Two photocells on a forklift's carriage tell whether a pallet has arrived on the forks. They need a holder under the lower fork rail.

Datum: the rail's underside and front edge, at the truck's middle.

- Photocells: M12 × 1 barrels with a 17 mm head, 3 mm thick, and a nut behind. They look forward from 23 mm below the datum, 37 mm either side of the middle. Each should be adjustable sideways by about 15 mm.
- The rail's underside is flat and 50 mm deep, and may be tapped. From 14 to 38 mm behind the edge it is a wall 11 mm thick, and the forks' shoes slide in the slot above it, so no screw may come through.
- The forks slide past 22 mm in front of the rail's edge.
- A welded cross plate begins 50 mm behind the rail's edge.
- At the carriage's lowest place the underside is 75 mm above the floor.
- Damp indoor air.
- 150 a year.

An angle of 3 mm DC01 does the job with one bend: a flange under the rail and a face that hangs down in front. It is 144 mm wide.

The face drops 37 mm, enough for sensors 23 mm down, and stays 38 mm off the floor at the lowest place. It sits 1 mm behind the rail's front edge, so the photocells' heads stand only 2 mm proud and the forks pass with 20 mm to spare. The flange ends 13 mm short of the cross plate.

Each photocell has a slot 44 mm long and 12.4 mm high. That gives 15.8 mm of adjustment either way, and the nut locks it.

Two 6.6 mm holes at ±50 mm take M6 × 12 screws from below. These reach 9 mm into the rail's 11 mm wall and stay clear of the shoes; longer ones would not. The piece is laser-cut, folded and zinc-plated, which protects the slots' edges where paint would be scraped off.

The part in build123d (millimetres):

```python
"""Sensor bar. The datum, the rail's underside and front edge, lies at y = -123, z = 425; the front is toward -y."""

import math
from build123d import *

LEFT, RIGHT, FRONT, BACK, DOWN, UP = (Vector(v) for v in ((-1, 0, 0), (1, 0, 0), (0, -1, 0), (0, 1, 0), (0, 0, -1), (0, 0, 1)))
CLEAR = {3: 3.4, 4: 4.5, 5: 5.5, 6: 6.6, 8: 9, 10: 11, 12: 13.5, 16: 17.5, 20: 22}  # ISO 273 medium


def grid(us, vs):
    return [(u, v) for v in vs for u in us]


def both(size, middle=0):
    return middle - size, middle + size


SHEET = 3
RAIL_H = 76
RAIL_Z = (463, 907)
RAIL_HOLE_Y = -98
SENSOR_BAR_SCREW_X = both(50)
SENSOR_BAR, SENSOR_BAR_Y, PALLET_SENSOR_X, PALLET_SENSOR_Z = (144, 37), -122, both(37), 402


def outline(*corners):
    """A face through corners (u, v), rounded where they are given as (u, v, radius)."""
    points, arcs = [Vector(c[0], c[1]) for c in corners], []
    for k, (corner, here) in enumerate(zip(corners, points)):
        back, on = (points[k - 1] - here).normalized(), (points[(k + 1) % len(points)] - here).normalized()
        radius, half = corner[2] if len(corner) > 2 else 0, math.radians(back.get_angle(on)) / 2
        reach = radius / math.tan(half)
        arcs.append((here + back * reach, here + (back + on).normalized() * (radius / math.sin(half) - radius), here + on * reach) if radius else (here,))
    edges = []
    for before, arc in zip(arcs[-1:] + arcs, arcs):
        edges += [Edge.make_line(before[-1], arc[0])] if (arc[0] - before[-1]).length > 1e-6 else []
        edges += [Edge.make_three_point_arc(*arc)] if len(arc) == 3 else []
    face = Face(Wire(edges))
    return face if face.normal_at().Z > 0 else -face


def rectangle(us, vs, radius=0):
    return outline(*((u, v, radius) for u, v in ((us[0], vs[0]), (us[1], vs[0]), (us[1], vs[1]), (us[0], vs[1]))))


def folded(thickness, *path):
    """The section of a bent sheet that lies to the left of the path; a bend is (u, v, inner radius)."""
    points = [Vector(p[0], p[1]) for p in path]
    ways = [(b - a).normalized() for a, b in zip(points, points[1:])]
    near, far = [], []
    for given, point, before, after in zip(path, points, ways[:1] + ways, ways + ways[-1:]):
        across = UP.cross(before + after).normalized()
        other = point + across * thickness / across.dot(UP.cross(after))
        left = before.cross(after).Z > 0
        near.append((point.X, point.Y, *(r + thickness * left for r in given[2:])))
        far.append((other.X, other.Y, *(r + thickness * (not left) for r in given[2:])))
    return outline(*near, *reversed(far))


def slab(face, thickness, plane=Plane.XY, mode=Mode.ADD):
    extrude(plane * face, amount=thickness, dir=plane.z_dir, mode=mode)


def pegs(places, d, height, plane=Plane.XY, mode=Mode.ADD):
    add([Solid.make_cylinder(d / 2, height, Plane(plane.from_local_coords(p), z_dir=plane.z_dir)) for p in places], mode=mode)


def holes(places, d, depth, plane=Plane.XY):
    """Drilled from the plane along its normal."""
    pegs(places, d, depth, plane, Mode.SUBTRACT)


def at_z(z, way=1):
    """A plane that is read in (x, y); way -1 looks down, and is then read in (y, x)."""
    return Plane((0, 0, z), x_dir=RIGHT if way > 0 else BACK, z_dir=UP * way)


def at_x(x):
    """Read in (y, z), toward +x."""
    return Plane.YZ.offset(x)


def at_y(y):
    """Read in (x, z), toward -y."""
    return Plane.XZ.offset(-y)


length, height = SENSOR_BAR
top = RAIL_Z[0] - RAIL_H / 2
with BuildPart() as bar:
    slab(folded(SHEET, (RAIL_HOLE_Y + 12, top), (SENSOR_BAR_Y, top, 3), (SENSOR_BAR_Y, top - height)), length, at_x(-length / 2))
    holes(grid(SENSOR_BAR_SCREW_X, [RAIL_HOLE_Y]), CLEAR[6], SHEET, at_z(top - SHEET))
    for x in PALLET_SENSOR_X:
        slab(rectangle(both(22, x), both(6.2, PALLET_SENSOR_Z), 6.2), SHEET, at_y(SENSOR_BAR_Y + SHEET), Mode.SUBTRACT)

result = bar.part
```
